A connecting link pushes on the plug in the end of a landing gear's sliding tube, and this pin joins the two. The plug has a 20 mm cross bore and an 18.2 mm slot on its centre, and it sits in the tube's 42 mm bore, which surrounds the pin at all times. In the slot is the link's greased bronze bush, 18 mm wide with a 20 mm bore, which swings through about 10°. The hardest landing puts 70 kN on the joint. Forty are needed a year, for service from -55 to +70 °C.

The tube's wall can keep the pin in place, so it needs no head, clip or thread. At the pin's flank the 42 mm bore leaves a chord of about 37 mm. I make the pin 36 mm long with 0.5 mm chamfers, so it can wander less than 1 mm each way and never leaves the plug's cheeks.

The diameter is 19.95 mm, for 0.05 mm of play. Each shear plane carries 35 kN over 313 mm², or 112 MPa. Each cheek holds about 8.4 mm of full diameter, which gives 35,000 / (8.4 × 20) = 208 MPa of bearing pressure. A solid pin of 42CrMo4 takes both. It is turned, hardened, ground and chromed, because the bush swings on it under load.

The model, in CadQuery:

```python
"""Wrist pin."""

import cadquery as cq

RUN = 0.05
EDGE = 0.5
PIN = 20
EYE_W = 18

result = (
    cq.Workplane("XY")
    .circle((PIN - RUN) / 2)
    .extrude(EYE_W, both=True)
    .faces("<Z or >Z")
    .edges()
    .chamfer(EDGE)
)
```
